This cover closes the top of a robot cart behind the arm's foot and carries two buttons, one of them an emergency stop that people hit with the fist. Datum is the arm's upright axis at the top face of a steel plate, y to the rear: the arm's foot is 149 mm across, with a seal band 123 mm across from z = 88 to 99 mm; a handle 64 mm wide leaves rearward from y = 99 mm, between z = 22 and 58 mm; screws come up through the plate at x = ±56, y = 117 mm; and the plate ends at y = 180 mm. Behind the plate, the cart's sheet-steel rear cover comes up from below to z = −11 mm. The stop (22 mm) sits at x = 62, the other button (19 mm) at x = −62, both at y = 173, z = 32 mm, facing 45° up and back; side panels stand at x = ±85 mm, a matching front half meets it at y = 0, and 60 are made a year.

Collar, roof, button seats and screw bosses all belong in one piece, and 60 a year don't pay for a mould with slides. So it is printed in ABS, sanded and painted, with 2.5 mm walls.

The collar rises to z = 95 mm and closes round the seal band with a 123 mm opening. The whole cover is 169 mm wide, 0.5 mm clear of each side panel. A slot 66 mm wide, open at the top, lets the handle through with 1 mm on each side.

A thin printed roof could crack under a fist. The stop therefore sits in a pad 42 mm across and 5 mm thick, and a 6 mm rib at the pad's inner edge runs from the roof down to the steel plate. The other button is only pressed, so the plain wall carries it.

Two 11 mm bosses stand on the plate and take tapping screws from below, out of sight.

The model, in build123d:

```python
"""Collar back, in the cart's coordinates: z = 0 is the floor, and the brief's datum lies at (0, -113, 727)."""

import math
from collections import namedtuple
from functools import cache
from build123d import *

SEAM = 0.6  # between neighbouring covers
FORMED_WALL = 2.9
COVER_WALL = 2.5
PITCH = {3: 0.5, 4: 0.7, 5: 0.8, 6: 1, 8: 1.25, 10: 1.5, 12: 1.75}
PILOT_D, BOSS_D = 3.4, 11  # for 4.2 mm tapping screws in plastic


class LARGE:
    """Joint module of base, shoulder and elbow. Origin where barrel and branch cross; +Z to the cap, +X along the branch."""

    name, size = "Large", 25
    d, out, branch = 119, 63, 72
    top_z, top_slope = 38, 17  # slanted top of the barrel, under the cap
    cap_z, cap_edge = 61, 9
    spigot_d, spigot, band, band_wall = 108, 12, 1, 3  # output spigot and the socket that takes it
    m, out_screws, gear_screws = 4, 10, 8
    radial_length, flange_length, gear_length = 12, 16, 35  # of those screws
    gear_d, spline_d, spline_bore, gear_pcd, out_pcd = 110, 85, 64, 101, 75  # strain wave unit, size 25
    ring_z, hat_z, plate_z, seat_z, wave_z = -50, -29, -26, -22, (-59, -47)
    stator_d, stator_bore, stator_z = 85, 52, (-19, 5)
    bearing, journal_d, bearing_d, bearing_w, race_d = 6805, 25, 37, 7, 28.8
    shaft_d, shaft_bore, tube_d, tube_bore = 28, 19, 15, 12
    tube_bearing, tube_seal, shaft_seal = (21, 4), (21, 3), (32, 4)  # outside diameter and width
    floor, room_d, brake_d, encoder_d, pillar_r = 16, 110, 66, 40, 42  # room for the electronics
    window_d, window_x, window_z, lead_at, lead_d = 50, 45.5, 10, (-18, 33), 6  # wire ways
    board_d, board_flat = 102, 40
    sockets = {"branch": (27, 0), "tube": (0, -30), "motor": (2, 33)}
    plugs = {"branch": "Bus socket", "tube": "Bus socket", "motor": "Large motor socket"}
    link_d, link_wall, collar, plug, plug_bore = 106, 3, 6, 20, 90  # the link tube that fits this branch
    rated, peak = 120, 150


ARM_Y, MOUNT_Z = -113, 727
BODY_HALF = 130
BAND_HALF = 85
FLANK = {"bottom": ((0, 190), -90, 0), "rear": ((158, 460), 0, 20), "slope": ((158, 460), 19.5, 20), "facet": ((52, 716), 45, 36), "top": ((52, 716), 90, 64), "front": ((-147, 526), 168, 70)}
FLANK_RADII = ((0, 0), (20, 24), (12, 14), (14, 22), (38, 56), (0, 0))
APRON_CROWN = ((-231, 523), 171)  # the apron's middle line
BUTTON_X = 98
BUTTON_YS = (-79, -44, -9)
BUTTON_D = 19
STOP_X, STOP_Y, STOP_HOLE = 62, 60, 22.3
STOP_PAD, STOP_RIB = (42, 5), ((36, 42), (14, 64))  # take a slam on the stop button down to the arm plate
COLLAR_R, COLLAR_TOP, COLLAR_BACK, COLLAR_CHAMFER = 79, 822, -20, 10
GRIP_Z = 648
GRIP_H = 22
GRIP_DEPTH = 14
COLLAR_BOSSES = (56, 4)
HANDLE = {"stem": 32, "start": -14, "bar_y": 316, "bar": 26, "half": 192, "sweep": 30, "h": 36, "edge": 7}
HANDLE_BLOCK = (50, 22, -12, 56)  # width, height, front, rear
COVER_TOP_Z = 716
Holes = namedtuple("Holes", "places d depth thread sink ream fine", defaults=(0, 0, False, 0))  # each place has +Z out of the hole; thread: its length; fine: its pitch, if not coarse
DOWN, UP = (Align.CENTER, Align.CENTER, Align.MAX), (Align.CENTER, Align.CENTER, Align.MIN)
CUT, KEEP = Mode.SUBTRACT, Mode.INTERSECT
FACING = {"+x": Rot(0, 90, 0), "-x": Rot(0, -90, 0), "+y": Rot(-90, 0, 0), "-y": Rot(90, 0, 0), "+z": Rot(0, 0, 0), "-z": Rot(180, 0, 0)}


def sin(degrees):
    return math.sin(math.radians(degrees))


def cos(degrees):
    return math.cos(math.radians(degrees))


def tan(degrees):
    return math.tan(math.radians(degrees))


def facing(way, points):
    return [Pos(*p) * FACING[way] for p in points]


def pair(x, *rest):
    return [(-x, *rest), (x, *rest)]


def drill(*patterns):
    for h in patterns:
        with Locations(*h.places):
            Cylinder(h.d / 2, h.thread or h.depth, align=DOWN, mode=CUT)
            if h.depth > h.thread > 0:
                Cylinder((h.d - PITCH[h.d]) / 2, h.depth, align=DOWN, mode=CUT)
            if h.sink:
                with Locations((0, 0, (h.d - h.sink) / 2)):
                    Cone(h.d / 2, h.sink / 2 + 0.2, (h.sink - h.d) / 2 + 0.2, align=UP, mode=CUT)


def rod(d, z0, z1, at=(0, 0), mode=Mode.ADD):
    with Locations((*at, min(z0, z1))):
        Cylinder(d / 2, abs(z1 - z0), align=UP, mode=mode)


def block(x, y, z, mode=Mode.ADD):
    with Locations((sum(x) / 2, sum(y) / 2, sum(z) / 2)):
        Box(abs(x[1] - x[0]), abs(y[1] - y[0]), abs(z[1] - z[0]), mode=mode)


def outline(points, plane=Plane.XY):
    """A closed outline through (u, v) or (u, v, corner radius)."""
    with BuildSketch() as sketch:
        area = sum(a[0] * b[1] - b[0] * a[1] for a, b in zip(points, [*points[1:], points[0]]))
        Polygon(*[p[:2] for p in (points if area > 0 else points[::-1])], align=None)
        for u, v, radius in (p for p in points if len(p) == 3 and p[2] > 0):
            fillet(sketch.vertices().sort_by_distance((u, v, 0))[0], radius)
    return plane * sketch.sketch


def meeting(edges):
    """The corners between neighbouring edges, each given as (a point, the way it faces, how far it is moved that way)."""
    lines = [(cos(a), sin(a), p[0] * cos(a) + p[1] * sin(a) + moved) for p, a, moved in edges]
    return [((c * e - f * b) / (a * e - d * b), (a * f - d * c) / (a * e - d * b)) for (a, b, c), (d, e, f) in zip(lines, lines[1:] + lines[:1])]


def step_d(m):
    return m.d - 2 * m.band


BEVEL = BODY_HALF - BAND_HALF


def flank_edges(x, inset=0):
    return {k: (p, a, run * (BODY_HALF - x) / BEVEL - inset * math.hypot(1, run / BEVEL)) for k, (p, a, run) in FLANK.items()}


def on_bevel(edge, x, y):
    """A place on the bevel of that edge, +Z out of it."""
    (y0, z0), a, moved = flank_edges(x)[edge]
    return Plane((x, y, z0 + (moved - (y - y0) * cos(a)) / sin(a)), z_dir=(FLANK[edge][2] / BEVEL, cos(a), sin(a))).location


BUTTON_PLACES = [on_bevel("top", BUTTON_X, y) for y in BUTTON_YS]
BUTTON_HOLES = Holes(BUTTON_PLACES, BUTTON_D + 0.5, FORMED_WALL + 1)


def hood_skin(inset=0):
    """The dark band over the top: crowned in front, with the collar round the arm's base."""
    sections = []
    for x in (-BAND_HALF, 0, BAND_HALF):
        edges = {k: (p, a, moved - inset) for k, (p, a, moved) in flank_edges(BAND_HALF).items()}
        edges["bottom"] = ((0, 480 - inset), -90, 0)
        edges["front"] = edges["front"] if x else (*APRON_CROWN, -inset)
        del edges["rear"]
        radii = (0, *(r - inset for _, r in FLANK_RADII[2:5]), 0)
        sections.append(outline([(*p, r) for p, r in zip(meeting(list(edges.values())), radii)], Plane.YZ.offset(x)))
    r, back, top = COLLAR_R - inset, COLLAR_BACK - inset, COLLAR_TOP - inset
    with BuildPart() as collar:
        with BuildSketch(Plane.XY.offset(660)):
            with BuildLine():
                ThreePointArc((-r, ARM_Y), (0, ARM_Y - r), (r, ARM_Y))
                Polyline((r, ARM_Y), (r, back), (-r, back), (-r, ARM_Y))
            make_face()
        extrude(amount=top - 660)
        chamfer(collar.faces().sort_by(Axis.Z)[-1].edges(), COLLAR_CHAMFER - inset * 0.6)
    y = APRON_CROWN[0][0] + (GRIP_Z - APRON_CROWN[0][1]) * tan(180 - APRON_CROWN[1]) + GRIP_DEPTH + inset
    with BuildPart() as skin:
        loft(sections)
        add(collar.part)
        scoop = [(y - 30, GRIP_Z + inset + 8), (y, GRIP_Z + inset, 2), (y - 2, GRIP_Z - GRIP_H / 2 - inset / 2, 6), (y - 30, GRIP_Z - 2 * GRIP_H - inset * 1.4)]
        extrude(outline(scoop, Plane.YZ), BODY_HALF, both=True, mode=CUT)
    return skin.part


@cache
def hood():
    with BuildPart() as shell:
        add(hood_skin())
        add(hood_skin(COVER_WALL), mode=CUT)
        block((SEAM / 2 - BAND_HALF + 0.2, BAND_HALF - SEAM / 2 - 0.2), (-300, 300), (500, 900), KEEP)
        rod(step_d(LARGE) + 2 * LARGE.band_wall, COLLAR_TOP - 5, COLLAR_TOP, (0, ARM_Y), CUT)  # closes round the base's seal band, as stretched into its groove
    return shell.part


HANDLE_Z = MOUNT_Z + HANDLE_BLOCK[1]
STOP_PLACE = Plane((STOP_X, STOP_Y, sum(FLANK["facet"][0]) + FLANK["facet"][2] / sin(45) - STOP_Y), z_dir=(0, 1, 1)).location
RELEASE_PLACE = Pos(-2 * STOP_X, 0, 0) * STOP_PLACE  # across the handle from the stop button
COLLAR_POINTS = pair(*COLLAR_BOSSES, MOUNT_Z)

roof = FLANK["top"][0][1] + FLANK["top"][2]
with BuildPart() as prop:
    with Locations(STOP_PLACE):
        Cylinder(STOP_PAD[0] / 2, STOP_PAD[1], align=DOWN)
    block(*STOP_RIB, (MOUNT_Z, roof))
    add(hood_skin(1), mode=KEEP)
with BuildPart() as back:
    add([hood(), prop.part])
    split(bisect_by=Plane.XZ.offset(-SEAM / 2 - ARM_Y), keep=Keep.BOTTOM)
    split(bisect_by=Plane.XY.offset(COVER_TOP_Z + 1))
    block((-HANDLE["stem"] - 1, HANDLE["stem"] + 1), (HANDLE["start"] - 1, 200), (HANDLE_Z - 0.8, HANDLE_Z + HANDLE["h"] + 0.8), CUT)
    for x, y, z in COLLAR_POINTS:
        rod(BOSS_D, z, roof - 1, (x, y))
    drill(Holes(facing("-z", COLLAR_POINTS), PILOT_D, 19), Holes([STOP_PLACE * Pos(0, 0, 1)], STOP_HOLE, STOP_PAD[1] + 2), Holes([RELEASE_PLACE * Pos(0, 0, 1)], BUTTON_HOLES.d, COVER_WALL + 2))

result = back.part
```
